This shelf lies inside a small wooden remote-controlled car, ties its side walls together and carries controller and camera, about 50 g. Datum: car's middle, x to the rear, y sideways.
- Walls, 3 mm thick, have inner faces at y = ±33 and ±43.5. All have 2.9 mm high slots at x = ±38.05 to ±47.95, for a press fit on 3 × 10 mm tabs.
- Controller: M3 standoffs at x = −11.5 and 46.5, y = ±18. It needs air from below.
- Camera housing: 49 mm wide, 2.2 mm screws from below at x = −57, y = ±19. Its stand rests at y = ±10.7 to ±15.7 and hooks over a front edge at x = −85.5. A flex, up to 12.6 mm wide, loops below the shelf and up to x = −61.
- Leads rise at y = ±26: 1.2 mm pairs at x = −1.5 and 10.5 (plugs 5.9 × 4.0 with their keys), and a 1.8 mm pair at x = 29.5, y = +26 (plug 7.9 × 8.0 with its key). Hold them against tugs.
- A battery box begins at x = 52.3.
- Dry indoor use; 10,000 a year.

The shelf has to hold two modules, pass five pairs of leads and tie four walls. A flat plate of 3 mm plywood does all of it, and laser cutting makes the many openings at no extra tooling cost.

Two tabs on each side run through both walls to y = ±46.5, so one plate ties all four. The front narrows to the housing's 49 mm. There, a 15 mm wide opening lets the flex through and leaves wood on both sides for the stand's feet. It widens to 30 mm under the housing.

A 47 × 32 mm window lets air reach the controller. The plugs pass through bays in the side edges, 5 and 8.5 mm wide. Notches beside the bays take the leads. They are 1.0 mm wide for the motors and 1.6 mm for the battery, 0.2 mm less than a single lead, and the two leads are pressed in one behind the other, so that each is squeezed against a tug. Notches for two leads side by side, 0.2 mm narrower than the pair, wouldn't hold it: the round leads need only shift 0.7 mm (motors) or 0.8 mm (battery) along the notch to lie loose in it. Each notch ends one lead's thickness beyond the pair's middle, which puts the pair where it rises. The rear edge ends at x = 51.5, 0.8 mm short of the battery box.

The model, in CadQuery:

```python
"""Deck."""

import math
import cadquery as cq

T = 3  # plywood
LEAD_IN = 0.5  # chamfer on the corners of tabs
M3_HOLE = 3.3
TAPPING_HOLE = 2.4
WALL_Y = (33, 43.5)
WALL_OUT = WALL_Y[1] + T
DECK_TAB = (38, 48)
DECK_X = (-85.5, 51.5)
DECK_WINDOWS = [((DECK_X[0], -76), 7.5), ((-76, -42), 15), ((-6, 41), 16)]
LEAD_Y = 26
MOTOR_LEAD_D = 1.2
BATTERY_LEAD_D = 1.8
PLUG_BAYS, PLUG_BAY_Y = [(1, 6), (18, 26.5)], 22.5  # in the deck's edges
CAMERA_X = -60
CAMERA_W = 49
CAMERA_MOUNTS = [(3, -19), (3, 19)]
BOARD_X = 17.5
BOARD_HOLES = [(x, y) for x in (-29, 29) for y in (-18, 18)]
MOTOR_SOCKETS = {"front left": (-19, -17.5), "rear left": (-7, -17.5), "front right": (-19, 17.5), "rear right": (-7, 17.5)}
BATTERY_SOCKET = (12, 15)


def both(span):
    """A span and its mirror image."""
    return [(-span[1], -span[0]), span]


def about(middle, width=T):
    return (middle - width / 2, middle + width / 2)


def block(xs, ys):
    return (
        cq.Workplane("XY")
        .center(sum(xs) / 2, sum(ys) / 2)
        .rect(abs(xs[1] - xs[0]), abs(ys[1] - ys[0]))
        .extrude(T)
    )


def tab(xs, ys):
    return block(xs, ys).edges("|Z").chamfer(LEAD_IN)


def deck_blank(xs):
    blank = block(xs, (-WALL_Y[0], WALL_Y[0]))
    for span in both(DECK_TAB):
        blank = blank.union(tab(span, (-WALL_OUT, WALL_OUT)))
    return blank


deck = deck_blank((CAMERA_X, DECK_X[1])).union(block((DECK_X[0], CAMERA_X), about(0, CAMERA_W)))

for xs, half in DECK_WINDOWS:  # for the camera's flex, and for air under the board
    deck = deck.cut(block(xs, (-half, half)))

leads = [(PLUG_BAYS[0], spot, MOTOR_LEAD_D) for spot in MOTOR_SOCKETS.values()] + [(PLUG_BAYS[1], BATTERY_SOCKET, BATTERY_LEAD_D)]
for bay, (x, y), d in leads:  # a plug passes its bay, and its two leads are pressed into the notch beside it, one behind the other
    side, end = math.copysign(1, y), BOARD_X + x
    deck = deck.cut(block(bay, (side * PLUG_BAY_Y, side * WALL_Y[0])))
    deck = deck.cut(block((min(bay[0], end - d), max(bay[1], end + d)), about(side * LEAD_Y, d - 0.2)))

deck = (
    deck.faces(">Z")
    .workplane(origin=(0, 0, T))
    .pushPoints([(CAMERA_X + x, y) for x, y in CAMERA_MOUNTS])
    .hole(TAPPING_HOLE)
    .faces(">Z")
    .workplane(origin=(0, 0, T))
    .pushPoints([(BOARD_X + x, y) for x, y in BOARD_HOLES])
    .hole(M3_HOLE)
)

result = deck
```
